On/off slider for a pool cleaner. It carries a magnet along a sealed wall, and a switch behind the wall responds.

Heights are from the wall's outer face. The magnet is sealed in a round plastic case, 6 mm across and 4 high, which lies on the wall. A spring above it, 5.5 mm across and 7 mm long as fitted, presses with 3.5 N. Over the wall is the handle's roof, with its underside at 13.3 mm. Its slot is 5.3 mm wide and allows 9.5 mm of travel; the handle's outside rises to 17 mm beside it. Round the slot is a recess, 17 mm wide and 23 mm long, whose floor rises from 15.4 mm at the middle to 16 mm at the sides. At one end the cap's travel takes it past the recess; the handle's outside is 16.4 mm high there and falls away. The handle comes in two halves that close round the slider. It must stay where a wet thumb puts it, under water and in the sun. 30,000 a year.

The spring can do two jobs. It presses the magnet onto the wall, and by its reaction it presses the slider up against the roof. With 3.5 N on both faces, friction gives about 2 N to move it, so it needs no detent.

The body is a tube, 8.4 mm across, whose pocket holds magnet and spring. It ends 0.6 mm above the wall, so only the magnet slides there. The spring's seat is at 11 mm, which is 4 + 7. The tube is wider than the slot, so the slider can't come out once the handle is closed.

A 5 mm neck passes the slot with 0.3 mm of play. On it sits a domed cap, 15 mm across, for the thumb. Its underside is at 17.6 mm, just above the handle's outside, so it doesn't catch at either end of its travel. A thumb can press it down by 0.6 mm, to 17 mm, and the recess leaves room for that. At one end of the travel the cap reaches 3.5 mm past the recess, but there it still clears the handle's outside by 0.6 mm. The whole piece is round and can't go in the wrong way. It is ASA, moulded, for the sun.

The part in CadQuery (millimetres):

```python
"""Slider."""

import cadquery as cq

LAND_Z = 322
SLIDER_ROOF = 335.3
SLIDER_NECK = 5
MAGNET = (6, 4)
SPRING_L = 7


def make_slider():
    """Switch slider; the wall's outer face, which is at LAND_Z in the whole cleaner, lies at z = 0 here. A spring in its tube presses the magnet on the wall, which gives it friction."""
    top, neck, seat = SLIDER_ROOF - LAND_Z - 0.04, SLIDER_NECK / 2, MAGNET[1] + SPRING_L
    return (
        cq.Workplane("XZ")
        .polyline([(3.2, 0.6), (4.2, 0.6), (4.2, top), (neck, top), (neck, top + 4.3), (7.5, top + 4.4), (7.3, top + 5.4), (3, top + 6.5), (0, top + 6.7),
                   (0, top + 3), (0.9, top + 3), (1, seat), (3.1, seat)])
        .close()
        .revolve(360, (0, 0, 0), (0, 1, 0))
    )


result = make_slider()
```
